This is the bottom of a battery pool cleaner: it collects 1.5 litres of dirt, bears 40 N of contents and is needed 40,000 times a year for chlorinated water. With the pool floor as z 0 and the centre as x, y 0, it meets a 340 × 370 mm oval dome at z 53, carries four 22 mm buckles on 2.5 mm pins at (±106, ±136.4, 40.5), facing 43.6° off y, surrounds a box, 128 × 98 mm at z 57.5, whose underside at z 13.5 stays reachable, and supports a 303 mm filter at z 57.5. It also takes 45 mm wheels in forks, steered at y ±161 on 12 mm stems (±15° in 3° clicks, detent radius 26) and fixed at x ±115; 126 mm inlet flaps hinged at y ±100; brushes at y ±63; 30 mm drain discs at (100, −62) and (−100, 62); and 84 × 20 × 25 mm steel bars at (6, ±117.5), each shut in by a 2 mm cover welded into the floor.

One piece has to be bowl, chassis and filter seat, so I mould it in ABS with 3 mm main walls. The bowl's underside is at z 10 and its side leans out 10°, which lets the core draw and adds room for dirt.

Four pockets with their ceiling at z 50 take the wheels. Over each steered wheel, thirteen small notches 3° apart form the detent, and an arc-shaped groove limits the turn. A 2.8 mm wall round the box rises to z 57.5 to carry the filter, while an opening in the floor leaves the box's underside in reach.

Two slots of 120 × 18 mm admit the dirt. The steel bars go into pockets from below, against crush ribs, and a rebate takes a cover that keeps them dry. Ribs of 0.5 mm would only touch a 25 mm bar and crush nothing, so a bar slightly under size could rattle. Mine are 0.8 mm high under a roof 0.5 mm above the bar, which therefore bites 0.3 mm into them; a bar less than 0.3 mm under size is still held.

The buckle holes lie across the mould's draw, so each pair of lugs is drilled in line afterwards.

The part in CadQuery (millimetres):

```python
"""Tray."""

import math
import cadquery as cq

WALL = 2.5
DRAFT = 1.0
RIB_DRAFT = 0.6
PIVOT_D, PIVOT_PLAY, PIVOT_NIP = 3.0, 0.2, 0.3  # moulded pins; the mouth of a cradle is narrower by the nip
GATE_RELIEF, GATE_RELIEF_DEPTH = (7, 9), 0.6  # a pocket under a neighbour's gate
SIDES = (1, -1)
ENDS = (0, 180)  # what the nose has, the tail has too, turned about z
HALF_WIDTH, HALF_LENGTH, FLANK_CENTRE = 170, 185, 24  # an oval of four arcs
RIM_Z = 53
SKIRT_LEAN = 10
DOME_WALL = 3
SCOOP_U = -2
SCOOP_R = 15
TRAY_WALL, FLOOR_Z, BOWL_R, BOWL_LEAN, BOWL_EDGE = 3, 10, 143, 10, 6
BLACK_RIM_Z, BLACK_RIM_LEAN, TRAY_LIP = 44.5, 3, 2.5
CEILING_R = 1.2  # under the flange; it ends short of the steering notches
FILTER_Z = 57.5
WELL_SIZE, WELL_WALL, WELL_OPENING = (129, 99, 13), 2.8, (112, 82, 8)
BAY_HALF, END_BAY_Y, SIDE_BAY_X = 26, 132, 93
SLOT_Y, SLOT_SIZE, SLOT_TOP_Z, SLOT_FLARE = 85, (120, 18, 3), 22, 6
INLET_Y = 100
INLET_HALF = 63
INLET_SWING = 60
INLET_TAIL_X = 58
INLET_STOP_T = 2
INLET_STOP_Z = 20.5
CRADLE_T = 3
BRUSH_Y = 63
BRUSH_PEGS = (-60, 0, 60)
RUBBER_PEG_D = 4
BALLAST_AT, BALLAST_SIZE, BALLAST_PLAY = (6, 117.5), (84, 20, 25), 0.3  # it leaves about 5 N on the wheels under water, and lies off centre to balance the battery
POCKET_R = 0.7  # under its roof; it clears the bar's sawn corners
COVER_T, COVER_LAP, COVER_PLAY, CRUSH_H, CRUSH_BITE = 2, 1.2, 0.1, 0.8, 0.3  # each bar is sealed in a pocket of the floor, and bites into two crush ribs
DRAIN_AT = (100, -62)
DRAIN_HOLES = 6
DRAIN_HOLE_D = 6.5
DRAIN_HOLE_R = 9
BUCKLE_ANGLE = 43.6
BUCKLE_W = 22
BUCKLE_U = -5.6
BUCKLE_Z = 40.5
BUCKLE_HUB_R = 2.4
BUCKLE_PIN_L = 28
LUG_T, LUG_LOW_Z, LUG_HOLE_D = 3, 36.5, 2.5
END_WHEEL_Y, SIDE_WHEEL_X = 161, 115
STEM_D = 12
STEM_COLLAR_Z = 56
STEM_PLAY = 0.25
LEG_Y, LEG_W, LEG_T = 8, 9, 1.3
STEER, CLICK, STOP_PEG_R, PEG_D = 15, 3, 10.5, 4  # one click bends a run to a radius of 3 m
DETENT_R = 26
DETENT_TEETH = 3
NOTCH_W, NOTCH_L, NOTCH_DEPTH = 1.25, 3.4, 0.75
FLANK_R = HALF_WIDTH + FLANK_CENTRE
NOSE_CENTRE = (FLANK_CENTRE**2 - (FLANK_R - HALF_LENGTH) ** 2) / (2 * (FLANK_R - HALF_LENGTH))
CEILING_Z = RIM_Z - TRAY_WALL
TRAY_FLOOR_Z = FLOOR_Z + TRAY_WALL
INLET_Z = SLOT_TOP_Z + PIVOT_D / 2
BALLASTS = [(BALLAST_AT[0], -s * BALLAST_AT[1]) for s in SIDES]
BALLAST_Z = FLOOR_Z + COVER_T
POCKET_ROOF_Z = BALLAST_Z + BALLAST_SIZE[2] + CRUSH_H - CRUSH_BITE


def lean(height, angle):
    return height * math.tan(math.radians(angle))


def polar(r, angle, about=(0, 0)):
    return about[0] + r * math.cos(math.radians(angle)), about[1] + r * math.sin(math.radians(angle))


def prism(size, z0, z1, draft=DRAFT, grow=0, at=(0, 0)):
    """A rectangle at z0, narrowing toward z1 by the draft; a third number in its size rounds the corners."""
    height = abs(z1 - z0)
    if draft < 0:
        return prism(size, z1, z0, -draft, grow + lean(height, -draft), at)
    w, h, r = (*size, 0)[:3]
    sketch = cq.Sketch().rect(w + 2 * grow, h + 2 * grow)
    if r:
        sketch = sketch.vertices().fillet(r + grow)
    plane = cq.Plane((*at, z0), (1, 0, 0), (0, 0, z1 - z0))
    return cq.Workplane(plane).placeSketch(sketch).extrude(height, taper=draft)


def post(at, d, z0, z1, draft=RIB_DRAFT):
    """A boss or core pin, d across at z0, narrowing toward z1 by the draft."""
    h, base, way = abs(z1 - z0), cq.Vector(*at, z0), cq.Vector(0, 0, z1 - z0)
    if draft:
        return cq.Workplane(obj=cq.Solid.makeCone(d / 2, d / 2 - lean(h, draft), h, base, way))
    return cq.Workplane(obj=cq.Solid.makeCylinder(d / 2, h, base, way))


def corners(part, inward, z0, z1, least=45):
    """The edges between two heights at which two faces turn inward or outward by least degrees or more."""
    solid = part.solids().val()
    found = []
    for edge in part.edges().vals():
        middle = edge.positionAt(0.5)
        if not z0 - 0.01 < middle.z < z1 + 0.01:
            continue
        faces = edge.ancestors(solid, "Face").Faces()
        if len(faces) != 2:
            continue
        a, b = [face.normalAt(middle) for face in faces]
        # a step along one face's normal and against the other's stays in the material only at an inside corner
        if math.degrees(a.getAngle(b)) >= least and solid.isInside(middle + (a - b) * 0.01) == inward:
            found.append(edge)
    return found


def both_ends(*shapes):
    solids = [solid for shape in shapes for solid in shape.solids().vals()]
    return cq.Workplane().newObject([s.rotate(cq.Vector(0, 0, 0), cq.Vector(0, 0, 1), a) for a in ENDS for s in solids])


BUCKLES = [
    cq.Location(
        cq.Vector(
            s * (FLANK_R * math.sin(math.radians(BUCKLE_ANGLE)) - FLANK_CENTRE),
            t * FLANK_R * math.cos(math.radians(BUCKLE_ANGLE)),
            0,
        ),
        cq.Vector(0, 0, 1),
        t * (90 - s * BUCKLE_ANGLE),
    )
    for t in (-1, 1)
    for s in SIDES
]  # x is u, outward from the rim; y is v, along it


def at_buckles(shape):
    return cq.Workplane().newObject([s.moved(place) for place in BUCKLES for s in shape.solids().vals()])


def oval(inset, z):
    k = (FLANK_R - inset) / math.hypot(FLANK_CENTRE, NOSE_CENTRE)
    x, y = k * FLANK_CENTRE - FLANK_CENTRE, k * NOSE_CENTRE
    return (
        cq.Workplane(origin=(0, 0, z))
        .moveTo(x, -y)
        .threePointArc((HALF_WIDTH - inset, 0), (x, y))
        .threePointArc((0, HALF_LENGTH - inset), (-x, y))
        .threePointArc((inset - HALF_WIDTH, 0), (-x, -y))
        .threePointArc((0, inset - HALF_LENGTH), (x, -y))
        .close()
        .val()
    )


def oval_prism(inset, z0, z1, draft=DRAFT):
    """The oval at z0, narrowing toward z1 by the draft."""
    wires = [oval(inset, z0), oval(inset + lean(abs(z1 - z0), draft), z1)]
    return cq.Workplane(obj=cq.Solid.makeLoft(wires, True))


def bowl(inset=0.0):
    z, r = FLOOR_Z + inset, BOWL_R - inset + lean(inset, BOWL_LEAN)
    return post((0, 0), 2 * r, z, RIM_Z, -BOWL_LEAN).faces("<Z").edges().fillet(BOWL_EDGE - inset)


def bays(out=0.0):
    """The four wheel pockets, open below and outward."""
    reach = BOWL_R + 10
    end = (2 * BAY_HALF, 40, 6), (0, -END_BAY_Y - 20)
    side = (reach + 8 - SIDE_BAY_X, 2 * BAY_HALF, 6), ((reach + 8 + SIDE_BAY_X) / 2, 0)
    return both_ends(*[prism(size, CEILING_Z + out, FLOOR_Z - 1, -1.5, out, at) for size, at in (end, side)])


def slots(out=0.0):
    return both_ends(prism(SLOT_SIZE, SLOT_TOP_Z, FLOOR_Z + (out > 0), -SLOT_FLARE, out, (0, -SLOT_Y)))


def pocket(at, out=0.0):
    """A ballast bar's pocket, open below."""
    block = prism((*BALLAST_SIZE[:2], 0.5), POCKET_ROOF_Z + out, FLOOR_Z - 1, -RIB_DRAFT, BALLAST_PLAY + out, at)
    return block.faces(">Z").edges().fillet(POCKET_R + out)


def cover_rebate(at):
    grow = BALLAST_PLAY + lean(POCKET_ROOF_Z - BALLAST_Z, RIB_DRAFT) + COVER_LAP + COVER_PLAY
    return prism((*BALLAST_SIZE[:2], 0.5), BALLAST_Z, FLOOR_Z, -DRAFT, grow, at)


def inlet_stop(x):
    """A rib on the slot's wall. The tail of the open flap lies flat on its slope, so it cannot wedge."""
    foot, under = (-SLOT_Y - SLOT_SIZE[1] / 2 - WALL + 0.5, TRAY_FLOOR_Z), polar(PIVOT_D / 2, INLET_SWING - 90, (-INLET_Y, INLET_Z))
    slope = [(under[0] - lean(under[1] - z, 90 - INLET_SWING), z) for z in (INLET_STOP_Z, TRAY_FLOOR_Z)]
    side = cq.Workplane("YZ", origin=(x, 0, 0)).polyline([foot, (foot[0], INLET_STOP_Z), *slope]).close()
    return side.extrude(INLET_STOP_T, both=True).intersect(
        prism((INLET_STOP_T, 40), TRAY_FLOOR_Z, INLET_Z, RIB_DRAFT, at=(x, -INLET_Y))
    )


def cradle(x):
    """A snap cradle for an inlet flap's pin, open upward."""
    mouth, depth = (PIVOT_D - PIVOT_NIP) / 2, 3.5
    pin = cq.Workplane("YZ", origin=(x, -INLET_Y, INLET_Z))
    opening = [(mouth, 0), (mouth, PIVOT_D / 2), (mouth + 0.4, depth), (-mouth - 0.4, depth), (-mouth, PIVOT_D / 2), (-mouth, 0)]
    return (
        prism((CRADLE_T, PIVOT_D + 3.6), TRAY_FLOOR_Z, INLET_Z + depth, RIB_DRAFT, at=(x, -INLET_Y))
        .cut(pin.circle((PIVOT_D + PIVOT_PLAY) / 2).extrude(3, both=True))
        .cut(pin.polyline(opening).close().extrude(3, both=True))
    )


def detent_tooth(click, tip_z, length):
    """A tooth or notch of the steering detent, so many clicks round from straight ahead."""
    section = [(0, tip_z), (-NOTCH_W / 2, tip_z - NOTCH_DEPTH), (NOTCH_W / 2, tip_z - NOTCH_DEPTH)]
    ends = prism((length, 2 * NOTCH_W), tip_z - NOTCH_DEPTH, tip_z + 1, 5, at=(DETENT_R, 0))
    return (
        cq.Workplane("YZ", origin=(DETENT_R, 0, 0))
        .polyline(section)
        .close()
        .extrude(length, both=True)
        .intersect(ends)
        .rotate((0, 0, 0), (0, 0, 1), 90 + click * CLICK)
    )


def stop_groove(at):
    """The arc in which an end fork's peg runs; its ends stop the fork."""
    a0, a1, r = -90 - STEER + 0.5, -90 + STEER - 0.5, (PEG_D + 0.2) / 2
    inner, outer = STOP_PEG_R - r, STOP_PEG_R + r
    return (
        cq.Workplane(origin=(*at, CEILING_Z))
        .moveTo(*polar(outer, a0))
        .threePointArc(polar(outer, -90), polar(outer, a1))
        .threePointArc(polar(r, a1 + 90, polar(STOP_PEG_R, a1)), polar(inner, a1))
        .threePointArc(polar(inner, -90), polar(inner, a0))
        .threePointArc(polar(r, a0 - 90, polar(STOP_PEG_R, a0)), polar(outer, a0))
        .close()
        .extrude(1.6)
    )


def lugs():
    side = (
        cq.Workplane("XZ")
        .polyline([(-0.5, BLACK_RIM_Z), (-1.6, LUG_LOW_Z), (2 * BUCKLE_U + 1.8, LUG_LOW_Z), (2 * BUCKLE_U - 1, CEILING_Z), (-1.5, CEILING_Z)])
        .close()
        .extrude(BUCKLE_W, both=True)
        .edges("|Y")
        .edges("<Z")
        .fillet(1)
    )
    v = BUCKLE_W / 2 + 0.4
    one, other = [
        side.intersect(prism((40, LUG_T), CEILING_Z, LUG_LOW_Z, RIB_DRAFT, at=(0, s * (v + LUG_T / 2 - 0.1))))
        for s in SIDES
    ]
    return one.union(other)


def dirt_room():
    room = bowl(TRAY_WALL).cut(bays(TRAY_WALL))
    room = room.cut(cq.Workplane().newObject([pocket(at, WALL).val() for at in BALLASTS]))
    return room.newObject(corners(room, False, TRAY_FLOOR_Z, CEILING_Z - 1)).fillet(TRAY_WALL / 2)


floor = TRAY_FLOOR_Z

# rim and flange
tray = (
    oval_prism(0, RIM_Z, BLACK_RIM_Z, BLACK_RIM_LEAN)
    .cut(oval_prism(-BUCKLE_U - BUCKLE_HUB_R - 0.15, CEILING_Z, BLACK_RIM_Z, -DRAFT))
    .union(bowl())
    .cut(bays())
    .union(at_buckles(lugs()))
)
tray = tray.newObject(corners(tray, True, CEILING_Z, CEILING_Z)).fillet(CEILING_R)
tray = tray.cut(dirt_room())
lip = (
    oval_prism(DOME_WALL + 0.4, RIM_Z, RIM_Z + TRAY_LIP, SKIRT_LEAN + 3)
    .cut(oval_prism(DOME_WALL + 2.6, RIM_Z, RIM_Z + TRAY_LIP, -DRAFT))
    .cut(at_buckles(post((SCOOP_U, 0), 2 * (SCOOP_R + DOME_WALL + 1), RIM_Z, RIM_Z + 4, 0)))
)
tray = tray.union(lip)
tray = tray.cut(both_ends(prism(GATE_RELIEF, RIM_Z, RIM_Z - GATE_RELIEF_DEPTH, 10, at=(HALF_WIDTH, 0))))

# the well that the sealed box stands in; the filter lies on its wall
well = prism(WELL_SIZE, floor, FILTER_Z, RIB_DRAFT, WELL_WALL).cut(prism(WELL_SIZE, floor, FILTER_Z, -RIB_DRAFT))
tray = tray.union(well).cut(prism(WELL_OPENING, floor, FLOOR_Z, -3))

# inlet slots, with cradles and stops for their flaps
tray = tray.union(slots(WALL))
tray = tray.newObject(corners(tray, True, floor, floor)).fillet(TRAY_WALL / 2)
tray = tray.union(both_ends(*[inlet_stop(s * INLET_TAIL_X) for s in SIDES])).cut(slots())
tray = tray.union(both_ends(*[cradle(s * (INLET_HALF + 0.4 + CRADLE_T / 2)) for s in SIDES]))

# pockets for the ballast, each with a rebate for its cover
for x, y in BALLASTS:
    tray = tray.cut(pocket((x, y))).cut(cover_rebate((x, y)))
    for s in SIDES:
        tray = tray.union(prism((1, 8), POCKET_ROOF_Z, POCKET_ROOF_Z - CRUSH_H, 30, at=(x + s * BALLAST_SIZE[0] / 3, y)))

# holes for the rubber pegs, and the drains
pegs = [(x, -BRUSH_Y) for x in BRUSH_PEGS] + [DRAIN_AT]
drains = [polar(DRAIN_HOLE_R, k * 360 / DRAIN_HOLES, DRAIN_AT) for k in range(DRAIN_HOLES)]
tray = tray.cut(both_ends(*[post(at, RUBBER_PEG_D, FLOOR_Z, floor, 0) for at in pegs]))
tray = tray.cut(both_ends(*[post(at, DRAIN_HOLE_D, floor, FLOOR_Z, -DRAFT) for at in drains]))

# end forks: a collar for the stem, a groove for the stop peg, an arc of notches for the detent
stem = (0, -END_WHEEL_Y)
last = STEER // CLICK + DETENT_TEETH // 2
notches = [detent_tooth(k, CEILING_Z + NOTCH_DEPTH, NOTCH_L).translate((*stem, 0)) for k in range(-last, last + 1)]
tray = (
    tray.union(both_ends(post(stem, STEM_D + 4, RIM_Z, STEM_COLLAR_Z)))
    .cut(both_ends(post(stem, STEM_D + STEM_PLAY, CEILING_Z, STEM_COLLAR_Z, 0)))
    .cut(both_ends(post(stem, STEM_D + 1.6, CEILING_Z, CEILING_Z + 1, 45)))
    .cut(both_ends(stop_groove(stem), *notches))
)

# side forks: two slots for the snap legs and a hole for the peg
legs = [prism((LEG_W + 0.4, LEG_T + 1.1), CEILING_Z, RIM_Z, 0, at=(SIDE_WHEEL_X, s * (LEG_Y - 0.45))) for s in SIDES]
tray = tray.cut(both_ends(*legs, post((SIDE_WHEEL_X + LEG_Y, 0), PEG_D + 0.2, CEILING_Z, RIM_Z, 0)))

# drilled through both lugs
pin = cq.Workplane("XZ", origin=(BUCKLE_U, 0, BUCKLE_Z)).circle(LUG_HOLE_D / 2).extrude(BUCKLE_PIN_L / 2 + 1, both=True)
result = tray.cut(at_buckles(pin))
```
